Please design the floor of a small indoor four-wheel rover. Datum: chassis centre, x left, y rearward, in mm.

It carries:
- twelve M3 standoffs at (±90.5, ±39.5), (±90.5, ±88.5) and (±35, ±100);
- four upright motor plates, 4 thick, at (±88, ±63.5), each with a central tab 10 wide and an M3 screw from below 14 ahead of and behind it;
- M3 board standoffs at x = 25 and 79, y = ±44, and at x = −25 and −79, y = ±8 and ±40;
- a battery 34 wide and 105 long centred on (0, 12), with 16 wide straps round it at y = −15 and 39, and end stops with 20 x 4 tabs at y = −43 and 67.

A blade fuse at (30, −15) is pulled from below. The tyres turn outside x = ±99. Each plate may bend the floor with 425 N mm. Dry rooms, 200 a year, no moulds.

This is a flat plate with many holes, so it is laser-cut from 4 mm ABS sheet, which needs no tool and insulates under the boards. Bending is no issue: if only the 14.4 mm of sheet between a plate's tab slot and its screw holes took the 425 N mm, it would see 425 / 38 mm³ = 11 MPa.

The outline is 188 x 207 mm with 11 mm corners. It ends 3.5 mm outside the outermost standoff axes and stays 5 mm clear of the tyres. The price is only 1.8 mm of sheet outside the side holes.

All screw holes are 3.4 mm for M3. The tab slots are 0.2 mm larger than their tabs each way, 4.2 x 10.2 for the motor plates and 20.2 x 4.2 for the stops. The strap slots are 3 x 18 mm, and their inner edges line up with the battery's sides, so the straps pull straight down. The fuse comes out through a 12 x 26 mm window. Two more 3.4 mm holes sit at (±18.5, −87).

The model, in CadQuery:

```python
"""Bottom deck."""

import cadquery as cq

DECK_W, DECK_L, DECK_T, DECK_R = 188, 207, 4, 11
POST_INSET = 3.5
POST_X, POST_END_Y = DECK_W / 2 - POST_INSET, DECK_L / 2 - POST_INSET
POST_END_X, POST_INNER_Y, POST_OUTER_Y = 35, 39.5, 88.5
FRONT_POSTS = [(s * x, -y) for s in (-1, 1) for x, y in ((POST_X, POST_OUTER_Y), (POST_END_X, POST_END_Y))]
UPPER_POSTS = [(x, -y) for x, y in FRONT_POSTS] + [(s * POST_X, t * POST_INNER_Y) for s in (-1, 1) for t in (-1, 1)]
LOWER_POSTS = FRONT_POSTS + UPPER_POSTS
DECK_HOLE = 3.4
WHEELBASE = 127
PLATE_X = 86
TAB_W, TAB_PITCH = 10, 28
TAB_PLAY = 0.2
SENSOR_PITCH = 37
SENSOR_SCREW_Y = -87
BATTERY, BATTERY_Y = (34, 105, 24), 12  # 3S pack
STRAP_YS = (-15, 39)
STRAP_SLOT = (3, 18)
STOP_TAB = 20
STOP_GAP = 0.5
STOP_YS = [BATTERY_Y + s * (BATTERY[1] / 2 + STOP_GAP + DECK_T / 2) for s in (-1, 1)]
BOARD_W = 62
BOARD_INSET = 4
BOARD_X = 52
CONTROLLER_L, REGULATOR_L, REGULATOR_Y = 96, 40, 24
FUSE_AT, FUSE_WINDOW = (-22, -15), (12, 26)  # the fuse hangs under the controller and is pulled through the bottom deck


def board_holes(length):
    return [(s * (BOARD_W / 2 - BOARD_INSET), t * (length / 2 - BOARD_INSET)) for s in (-1, 1) for t in (-1, 1)]


BOARDS = [(BOARD_X, 0, CONTROLLER_L), (-BOARD_X, REGULATOR_Y, REGULATOR_L), (-BOARD_X, -REGULATOR_Y, REGULATOR_L)]
BOARD_POSTS = [(x + u, y + v) for x, y, length in BOARDS for u, v in board_holes(length)]
SENSOR_SCREWS = [(s * SENSOR_PITCH / 2, SENSOR_SCREW_Y) for s in (-1, 1)]
PLATES = [(s * (PLATE_X + DECK_T / 2), t * WHEELBASE / 2) for s in (-1, 1) for t in (-1, 1)]
PLATE_ENDS = [(x, y + u * TAB_PITCH / 2) for x, y in PLATES for u in (-1, 1)]  # each motor plate's two screws, ahead of and behind its tab

strap_slots = (
    cq.Workplane("XY")
    .pushPoints([(s * (BATTERY[0] + STRAP_SLOT[0]) / 2, y) for s in (-1, 1) for y in STRAP_YS])
    .rect(*STRAP_SLOT)
    .extrude(DECK_T)
    .edges("|Z")
    .fillet(0.8)
)
fuse_window = (
    cq.Workplane("XY")
    .center(BOARD_X + FUSE_AT[0], FUSE_AT[1])
    .rect(*FUSE_WINDOW)
    .extrude(DECK_T)
    .edges("|Z")
    .fillet(3)
)

deck = (
    cq.Workplane("XY")
    .rect(DECK_W, DECK_L)
    .extrude(DECK_T)
    .edges("|Z")
    .fillet(DECK_R)
    .faces(">Z")
    .workplane(origin=(0, 0, DECK_T))
    .pushPoints(LOWER_POSTS + SENSOR_SCREWS + BOARD_POSTS + PLATE_ENDS)
    .hole(DECK_HOLE)
    .pushPoints(PLATES)
    .rect(DECK_T + TAB_PLAY, TAB_W + TAB_PLAY)
    .cutThruAll()
    .pushPoints([(0, y) for y in STOP_YS])
    .rect(STOP_TAB + TAB_PLAY, DECK_T + TAB_PLAY)
    .cutThruAll()
    .cut(strap_slots)
    .cut(fuse_window)
)

result = deck
```
